The rear of an exercise bike stands on one cross member with a screw-in foot near each end. Datum: its middle, on top.

- The frame's foot plate lies on it, 224 mm wide. The plate is flat for 15 mm behind and 20.6 mm ahead of the datum, then wraps down over the front edge with an inside radius of 20.6 mm.
- Two M8 screws come down through the plate, 95 mm to each side.
- The feet have M8 studs and 46 mm discs. They must stand outside the pedals, whose outer edges run 203 mm from the middle.
- Each end is closed by a cap with an 8 mm thick head. Over the caps, the width may not pass 650 mm.
- A rocking rider can put 1,500 N on one foot.
- Make 40,000 a year, for indoor use.

A flat oval tube, 82.6 x 41.3 mm, has the 20.6 mm edge radius that the plate wraps, and a flat top for it to lie on. It is mild steel with a 1.9 mm wall.

I cut it to 568 mm, which makes 584 mm over the caps. The feet go 262 mm out, so their centres are 59 mm beyond the pedals and a rider standing on one pedal can't tip the bike.

With 1,500 N on one foot, the moment at the plate's screw is 1,500 x 0.167 = 250 N m. Over about 4,500 mm³ at that hole this gives 56 N/mm², a quarter of yield.

Nobody can hold a nut inside a closed tube. The four holes, two on top and two below, are therefore 11 mm wide for flush M8 rivet nuts. The work is sawing, drilling and powder coating; there is no weld.

The model, in CadQuery:

```python
"""Rear stabilizer, its length along z and y up. The origin is at the tube's centre; the datum on top is at y = ROUND."""

import cadquery as cq

SIDES = (-1, 1)

INCH = 25.4
WALL = 1.9
BIG = (3.25 * INCH, 1.625 * INCH)
ROUND = BIG[1] / 2  # half the tube's height, and the radius of its edges
WIDTH = 584
CAP_H, STAB_SCREW, FOOT_Y, RIVNUT_D = 8, 95, 262, 11
STAB_END = WIDTH / 2 - CAP_H

# A sawn flat-oval tube along z
tube = (
    cq.Workplane("XY", origin=(0, 0, -STAB_END))
    .slot2D(*BIG)
    .slot2D(BIG[0] - 2 * WALL, BIG[1] - 2 * WALL)
    .extrude(2 * STAB_END)
)

# Rivnut holes, each through one wall only
screw_holes = (
    cq.Workplane("XZ", origin=(0, ROUND, 0))
    .pushPoints([(0, s * STAB_SCREW) for s in SIDES])
    .circle(RIVNUT_D / 2)
    .extrude(6)
)
foot_holes = (
    cq.Workplane("XZ", origin=(0, -ROUND, 0))
    .pushPoints([(0, s * FOOT_Y) for s in SIDES])
    .circle(RIVNUT_D / 2)
    .extrude(-6)
)

result = tube.cut(screw_holes).cut(foot_holes)
```
